In each fork of a pallet truck a push rod drives a yoke, whose two side plates straddle a roller. This block joins the rod to the side plates. There are two per truck, 600 a year.

Datum: the rod's axis, at the face where the rod enters.

- Rod: M24 × 3 end, 25 mm of it engaged at the nominal setting. It is turned to adjust its length and then locked by a nut against this face.
- Side plates: structural steel, 10 mm thick and 40 mm high, inner faces 60 mm each side of the axis.
- Load: 32 kN of thrust along the rod, each time a full pallet is picked up.
- Room: 45 mm high, centred on the axis, and 100 mm along it.
- Indoors, close to the floor.

The rod pushes in the middle and the plates resist at the ends, so the block is a short beam. Between the plates' middles the moment is 32 kN × 130 mm / 4 = 1,040 N m.

I saw it from 35 mm thick flat bar in S355, which welds well to the side plates. It is 120 mm wide to fit between them and 70 mm long along the rod. The 35 mm height keeps it within plates 40 mm high.

The thread is blind, 30 mm deep, which allows 5 mm of adjustment inwards. With the hole taken out, the middle section has a modulus of about 11,700 mm³ at the thread's mouth, so it carries about 90 MPa. A thread right through would leave only 11 mm of width over the whole length, and about 116 MPa. The drill's cone ends 42 mm in, with 28 mm of solid steel behind it.

CAD program (build123d, mm):

```python
"""Yoke block."""

from functools import cache
from build123d import *

YOKE_Y = 65
YOKE_T = 10
YOKE_GAP = 2 * YOKE_Y - YOKE_T
FRONT_THREAD = (24, 3)
YOKE_BLOCK = (35, 70)
YOKE_THREAD = 30
LOW = (Align.CENTER, Align.CENTER, Align.MIN)


def outline(corners, plane=Plane.XY):
    """A polygon of corners (u, v) or (u, v, radius)."""
    points = [c[:2] for c in corners]
    clockwise = sum(a[0] * b[1] - a[1] * b[0] for a, b in zip(points, points[1:] + points[:1])) < 0
    with BuildSketch(plane) as sketch:
        Polygon(*(points[::-1] if clockwise else points), align=None)
        for u, v, radius in sorted((c for c in corners if len(c) > 2), key=lambda c: c[2]):
            fillet(sketch.vertices().sort_by_distance((u, v, 0))[0], radius)
    return sketch.sketch


def turned(profile):
    """A part revolved about z from corners (diameter, height) or (diameter, height, radius)."""
    with BuildPart() as part:
        revolve(outline([(c[0] / 2, *c[1:]) for c in profile], Plane.XZ), Axis.Z)
    return part.part


@cache
def make_yoke_block():
    d, pitch = FRONT_THREAD
    core, depth = d - pitch, YOKE_THREAD + 2 * pitch
    with BuildPart() as nut:
        Box(YOKE_GAP, *YOKE_BLOCK, align=LOW)
        add(turned([(0, 0), (d, 0), (d, YOKE_THREAD), (core, YOKE_THREAD), (core, depth), (0, depth + 0.3 * core)]), mode=Mode.SUBTRACT)
    return nut.part


result = make_yoke_block()
```
